The pod of a spraying drone is split at z = 252 into a lower shell and a removable hood, both 1.4 mm plastic. Here x runs to the drone's left from its centreline, y aft from the tube that crosses the pod, and z up from under the drone's feet. This piece joins the two shells at one point on the right side, where the wall stands about 153 mm from the centreline and is curved. It stays with the lower shell when the hood lifts off.

One M4 screw comes through the hood at y = 270, z = 263, square to the surface, inside a 6 mm steel bush whose foot reaches just past the hood's inner face. With a full tank at 2 g the screw carries about 65 N in shear. The hood comes off for service many times, in damp and spray; 40 pieces a year.

The screw sits 11 mm above the seam, so the lug is glued inside the lower shell and stands up behind the hood. It's 26 mm wide, with 20 mm below the seam for glue and 19 mm above it. The glued face is 26 × 20 = 520 mm², so 65 N puts only 0.13 MPa on it.

Its outer face has to match two curved shells, with 0.15 mm left for the bond. Powder-printed PA12 gives that face directly and takes a melted-in metal insert, which outlasts a thread cut in plastic.

The inner face is flat and square to the screw, leaving 8 mm of depth for the insert. A shallow 7 mm spot face lets the steel bush seat on the lug, so the screw clamps the bush and doesn't crush the thin hood.

The model, in CadQuery:

```python
"""Right front lug."""

import math
import cadquery as cq

SHELL = 1.4
BOND = 0.15
POD_RIM = 252
HOOD_Y = 58
HOOD_Z = 416
BELLY = [(80, 305, 400, 16, 0, 0), (86, 240, 470, 39, 0, 0), (100, 170, 540, 67, 0, 0), (130, 82, 593, 104, -0.08, 4), (165, 22, 611, 132, -0.15, 22), (200, -18, 614, 149, -0.17, 45),
         (228, -31, 616, 155, -0.17, 62), (POD_RIM, -35, 618, 157, -0.17, 70)]
HOOD = [BELLY[-1], (285, -21, 616, 150, -0.14, 74), (315, 6, 614, 137, -0.08, 72), (340, 21, 613, 121, 0, 60), (385, 42, 611, 97, 0.15, 16), (HOOD_Z, HOOD_Y, 609, 88, 0.2, 0), (480, 84, 606, 86, 0.2, 0)]
BEAK_W = 48
LUG_Y = (270, 420)
LUG_W = 26
LUG_T = 8
HOOD_SCREW_Z = 263
HOOD_BUSH_D = 6
FAR = 1200


def sin(degrees):
    return math.sin(math.radians(degrees))


def cos(degrees):
    return math.cos(math.radians(degrees))


def smooth(rows, count):
    """Rows at even steps, on curves that pass through the given ones and never overshoot them."""
    steps = [math.hypot(b[0] - a[0], max(abs(v - u) for u, v in zip(a[1:4], b[1:4]))) for a, b in zip(rows, rows[1:])]
    rates = [[(v - u) / h for u, v in zip(a, b)] for a, b, h in zip(rows, rows[1:], steps)]
    slopes = [rates[0], *([2 * p * q / (p + q) if p * q > 0 else 0 for p, q in zip(a, b)] for a, b in zip(rates, rates[1:])), rates[-1]]
    out = []
    for i in range(count):
        s, k = i * sum(steps) / (count - 1), 0
        while k < len(steps) - 1 and s > steps[k]:
            s, k = s - steps[k], k + 1
        t, h = s / steps[k], steps[k]
        out.append(tuple((1 + 2 * t) * (1 - t) ** 2 * a + t * (1 - t) ** 2 * h * p + t * t * (3 - 2 * t) * b + t * t * (t - 1) * h * q
                         for a, b, p, q in zip(rows[k], rows[k + 1], slopes[k], slopes[k + 1])))
    return out


def egg_point(row, turn):
    z, nose, tail, half, blunt, beak = row
    turn -= 14 * sin(2 * turn)
    x = half * sin(turn) * (1 + blunt * cos(turn)) / math.hypot(1, blunt)
    return cq.Vector(x, (nose + tail) / 2 - (tail - nose) / 2 * cos(turn) - (beak * math.exp(-(x / BEAK_W) ** 2) if cos(turn) > 0 else 0), z)


def stack(rows, count, inset=0, floor=False):
    """A body along z through egg-shaped plans. With inset it is the room inside, which runs past an end that has no floor."""
    rows, wires, turns = smooth(rows, count), [], range(0, 360, 12)
    for k, row in enumerate(rows):
        a, b = rows[max(k - 1, 0)], rows[min(k + 1, count - 1)]
        outs = [(egg_point(row, t + 0.5) - egg_point(row, t - 0.5)).cross(cq.Vector(0, 0, 1)).normalized() for t in turns]
        leans = [(egg_point(b, t) - egg_point(a, t)).dot(out) / (b[0] - a[0]) for t, out in zip(turns, outs)]
        lean = min(leans, key=abs) if min(leans) * max(leans) > 0 else 0
        ends = {0: inset if floor else -0.2 * inset, count - 1: 0.2 * inset}
        rise = ends.get(k, inset * lean / math.hypot(1, lean))
        points = [egg_point(row, t) + out * (s * rise - inset * math.hypot(1, s)) + cq.Vector(0, 0, rise) for t, out, s in zip(turns, outs, leans)]
        edge = cq.Edge.makeSpline(points, periodic=True, parameters=list(range(len(points) + 1)))
        wires.append(cq.Wire.assembleEdges([edge]))
    return cq.Solid.makeLoft(wires)


def on_skin(body, y, z):
    """The place where a line along -x first meets a body, with z along the outward normal there."""
    line = cq.Edge.makeLine(cq.Vector(300, y, z), cq.Vector(0, y, z))
    hit = max(line.intersect(body).Vertices(), key=lambda v: v.X)
    face = min(body.Faces(), key=lambda f: f.distance(hit))
    normal = face.normalAt(hit.Center())
    return cq.Plane(hit.Center(), normal=normal * math.copysign(1, normal.x))


FIT = SHELL + BOND

place = on_skin(stack(HOOD, 16), LUG_Y[0], HOOD_SCREW_Z)

# Bonded inside the belly's rim.
span = cq.Workplane(origin=(0, LUG_Y[0] - LUG_W / 2, POD_RIM - 20)).box(
    FAR, LUG_W, HOOD_SCREW_Z + 8 - (POD_RIM - 20), centered=False
)
room = span.intersect(stack(BELLY, 22, FIT, floor=True)).union(span.intersect(stack(HOOD, 16, FIT)))

back = cq.Workplane(place).workplane(offset=-FIT - LUG_T)
left = room.intersect(back.rect(2 * FAR, 2 * FAR).extrude(FIT + LUG_T + 10))

# For an insert, with the spot face that the hood's bush bears on.
left = left.cut(back.circle(5 / 2).extrude(FIT + LUG_T + 1))
left = left.cut(cq.Workplane(place).workplane(offset=-FIT - 0.1).circle((HOOD_BUSH_D + 1) / 2).extrude(FIT + 0.1 + 1))

result = left.mirror("YZ")
```
